An annular air chamber needs its fixed wall. The part stands still on a 45 x 75 x 16 bearing while a 54.25 mm splined shaft turns inside it. Measure from the bearing's clutch-side face, plus away from the clutch; the bearing fills 0 to 16.

A cylinder slides over the part by 4.5 mm toward the clutch. Its floor rests on our part at 9.2 when vented, and air enters there through a 6 mm hole at 50 mm radius. The 120 mm bore is full size as far as 22.3 vented, 17.8 engaged. Its inner bore is 83.4 mm, with an O-ring groove for an 83 mm neck that lies between 7.7 and 3.1 vented, and 3.2 and -1.4 engaged.

A bracket lies on the outer face, at 24, with two 5.5 mm holes 46 mm from the axis plane and 12 mm apart. The nearest moving part inward is at -5.9. Air at 6.9 bar pushes it outward with 4,070 N. 600 a year.

All the air thrust has to enter the bearing's outer ring. A shoulder with a 69 mm bore, 4.5 mm thick, does that: 4,070 N / (pi x 75 x 4.5) is under 4 MPa in shear. It also clears the spline. A retaining ring groove holds the bearing's other face.

C45 hollow bar is turned, and the neck ground to Ra 0.4 for the cylinder's O-ring. The neck is 83 mm over a 75.02 mm housing, a 4 mm wall. It stays full size to -3.3, past the O-ring groove at full stroke, then tapers as a lead-in.

The head is 119.6 mm across and 14 mm thick. Its groove ends at 16.1, so 1.7 mm of full bore covers it when engaged. The groove depth squeezes a 2.5 mm O-ring by 11%. Its 4.6 mm width gives the O-ring 3.3 mm and a back-up ring 1.3 mm, on the side away from the air.

An 89 mm stop ring, 0.8 mm high, keeps the head off the floor, so air can spread from its hole.

Two blind M5 threads take the bracket.

The model, in CadQuery:

```python
"""Piston.

z = 0 is the outer face, at 24 in the brief, and z rises toward the clutch: z = 24 - the brief's measure.
SPLINE_Z and PISTON_Z are heights over the shaft's outer end.
"""

import math
import cadquery as cq

SMALL_OUTSIDE, SMALL_WIDTH = 75, 16
BORE_CLIP_GROOVE_D, BORE_CLIP_GROOVE_W = 78, 2.65  # DIN 472, 75
M5_D, M5_DRILL = 5, 4.2
GLAND_W = 4.6
GLAND_DEEP = 2.22
BOND = 0.02
EDGE = 0.5
LEAD_IN = 1.2
FLARE = 2 * LEAD_IN * math.tan(math.radians(30))  # lead-ins for the seals, on the diameter
SPLINE_Z = 35
SHOULDER_BORE = 69
HOUSING = SMALL_OUTSIDE + BOND
BIG_BORE = 120
SMALL_BORE = 83.4
GLAND_LAND = 1.5
PISTON_L, PISTON_HEAD_L, STOP_D, STOP_H, PISTON_PLAY = 28.5, 14, 89, 0.8, 0.4
PISTON_D, PISTON_NECK = BIG_BORE - PISTON_PLAY, SMALL_BORE - PISTON_PLAY
CLIP_SCREWS = [(46, -6), (46, 6)]
CLIP_TAP = 7.4
CLIP_DRILL = 9.4
PISTON_Z = 11
PISTON_BEARING_Z = SPLINE_Z - SMALL_WIDTH
PISTON_SHOULDER_H = SPLINE_Z - PISTON_Z
PISTON_GROOVE_Z = PISTON_BEARING_Z - BORE_CLIP_GROOVE_W - PISTON_Z
PISTON_GLAND_D = BIG_BORE - 2 * GLAND_DEEP
PISTON_GLAND_Z = PISTON_HEAD_L - GLAND_LAND - GLAND_W

# (diameter, height) points, from the bottom up
outside = [
    (PISTON_D - 2 * EDGE, 0),
    (PISTON_D, EDGE),
    (PISTON_D, PISTON_GLAND_Z),
    (PISTON_GLAND_D, PISTON_GLAND_Z),
    (PISTON_GLAND_D, PISTON_GLAND_Z + GLAND_W),
    (PISTON_D, PISTON_GLAND_Z + GLAND_W),
    (PISTON_D, PISTON_HEAD_L - EDGE),
    (PISTON_D - 2 * EDGE, PISTON_HEAD_L),
    (STOP_D, PISTON_HEAD_L),
    (STOP_D, PISTON_HEAD_L + STOP_H),
    (PISTON_NECK, PISTON_HEAD_L + STOP_H),
    (PISTON_NECK, PISTON_L - LEAD_IN),
    (PISTON_NECK - FLARE, PISTON_L),
]
bore = [
    (HOUSING + 2 * EDGE, 0),
    (HOUSING, EDGE),
    (HOUSING, PISTON_GROOVE_Z),
    (BORE_CLIP_GROOVE_D, PISTON_GROOVE_Z),
    (BORE_CLIP_GROOVE_D, PISTON_GROOVE_Z + BORE_CLIP_GROOVE_W),
    (HOUSING, PISTON_GROOVE_Z + BORE_CLIP_GROOVE_W),
    (HOUSING, PISTON_SHOULDER_H),
    (SHOULDER_BORE, PISTON_SHOULDER_H),
    (SHOULDER_BORE, PISTON_L - EDGE),
    (SHOULDER_BORE + 2 * EDGE, PISTON_L),
]


def point_length(d, angle=140):
    return d / 2 / math.tan(math.radians(angle / 2))


def drilled(d, depth, tap, tap_depth):
    """The room of a blind hole above z = 0, with its drill point and thread."""
    return (
        cq.Workplane("XZ")
        .polyline([
            (0, 0),
            (tap / 2, 0),
            (tap / 2, tap_depth),
            (d / 2, tap_depth),
            (d / 2, depth),
            (0, depth + point_length(d)),
        ])
        .close()
        .revolve(360, (0, 0, 0), (0, 1, 0))
    )


piston = (
    cq.Workplane("XZ")
    .polyline([(d / 2, z) for d, z in outside + bore[::-1]])
    .close()
    .revolve(360, (0, 0, 0), (0, 1, 0))
)

screw_hole = drilled(M5_DRILL, CLIP_DRILL, M5_D, CLIP_TAP)
for x, y in CLIP_SCREWS:
    piston = piston.cut(screw_hole.translate((x, y, 0)))

result = piston
```
